- A single-board computer stands upright in the middle of a drone's equipment deck, mostly below it. This part carries it.
- Datum: the deck's top face, midway between two M3 threads 36 mm apart; y points forward.
- The deck is 4 mm thick. Its window is 64 mm wide and runs from y = 7 to y = 40.
- The board's rear face stands at y = 18. Its M2.5 holes form a pattern 49 mm wide and 58 mm high, centred 38 mm below the datum. Solder joints behind the board need 5 mm of air.
- USB plugs are pushed in from above with up to 35 N, about 27 mm forward of the datum.
- The computer is fitted on the bench, then lowered in from above.
- Damp air, dry in normal use; 50 a year.

Because the unit comes in from above, the foot rests on top of the deck and the web drops through the window. One bend in 2 mm aluminium 5052 makes both.

The plugs set the load. Pushed in, they bend the foot over the window's edge: 35 N × 20 mm on a section 61 mm wide and 2 mm thick gives 17.2 MPa, which is slight.

The 61 mm width passes the 64 mm window and leaves 3.9 mm outside the standoffs' holes. The web reaches 73 mm below the deck's top, 3.9 mm past the lowest holes. It stands at y = 10 to 12, so 8 mm standoffs set into it leave 6 mm of air behind the board.

These standoffs set the web's size. They are self-clinching, and need about 6 mm from a hole's centre to the sheet's edge, or the edge bulges and the grip weakens. A web 60 mm wide that reached 72 mm below the deck's top would give them only 5.5 mm at the sides and 5 mm at the bottom; with 61 mm and 73 mm they have 6 mm at both.

The four 4.2 mm standoff holes are drilled after bending, so that their height counts from the finished foot and not from the flat blank.

CAD program (FreeCAD, mm):

```python
"""Computer hanger. The origin lies 12 mm forward of the brief's datum and 2 mm above it."""

import math

import FreeCAD as App
import Part
from FreeCAD import Vector

SHEET = 2  # aluminium, for hangers and small plates
CLEAR = {1.6: 1.8, 2: 2.4, 2.5: 2.9, 3: 3.4, 4: 4.5, 5: 5.5}  # clearance holes
STANDOFF_D = 4.2
DECK_Z = 174
DECK_T = 4
DECK_TOP = DECK_Z + DECK_T
HANGER_FOOT = 18
COMPUTER_Z = 140
COMPUTER_HOLES = (49, 58)
COMPUTER_SCREWS = [(-18, 10), (18, 10)]


def corners(w, h):
    return [(i * w / 2, j * h / 2) for j in (-1, 1) for i in (-1, 1)]


ACROSS = Vector(0, -1, 0)


def angle_sheet(width, foot, drop):
    """A bent angle with its outer corner on the origin: the foot lies along -y under z = 0, the web hangs down."""
    def point(y, z):
        return Vector(-width / 2, y, z)

    bend = 2 * SHEET
    outer_mid = -bend + bend * math.sqrt(0.5)
    inner_mid = -bend + SHEET * math.sqrt(0.5)
    section = Part.Wire([
        Part.makePolygon([point(0, -drop), point(0, -bend)]).Edges[0],
        Part.Arc(point(0, -bend), point(outer_mid, outer_mid), point(-bend, 0)).toShape(),
        Part.LineSegment(point(-bend, 0), point(-foot, 0)).toShape(),
        Part.LineSegment(point(-foot, 0), point(-foot, -SHEET)).toShape(),
        Part.LineSegment(point(-foot, -SHEET), point(-bend, -SHEET)).toShape(),
        Part.Arc(point(-bend, -SHEET), point(inner_mid, inner_mid), point(-SHEET, -bend)).toShape(),
        Part.LineSegment(point(-SHEET, -bend), point(-SHEET, -drop)).toShape(),
        Part.LineSegment(point(-SHEET, -drop), point(0, -drop)).toShape(),
    ])
    sheet = Part.Face(section).extrude(Vector(width, 0, 0))
    ends = [
        e for e in sheet.Edges
        if abs(abs(e.CenterOfMass.x) - width / 2) < 0.01
        and (abs(e.CenterOfMass.y + foot) < 0.01 or abs(e.CenterOfMass.z + drop) < 0.01)
    ]
    return sheet.makeFillet(2, ends)


COMPUTER_HANGER_W, COMPUTER_DROP = 61, 75  # the clinched standoffs need 6 from a hole's centre to the edge
COMPUTER_POSTS = [(x, COMPUTER_Z + z - DECK_TOP - SHEET) for x, z in corners(*COMPUTER_HOLES)]

part = angle_sheet(COMPUTER_HANGER_W, HANGER_FOOT, COMPUTER_DROP)
for x, y in COMPUTER_SCREWS:
    part = part.cut(Part.makeCylinder(CLEAR[3] / 2, SHEET, Vector(x, -y - SHEET, -SHEET)))
for x, z in COMPUTER_POSTS:
    part = part.cut(Part.makeCylinder(STANDOFF_D / 2, SHEET, Vector(x, 0, z), ACROSS))

result = part
Part.show(result)
```
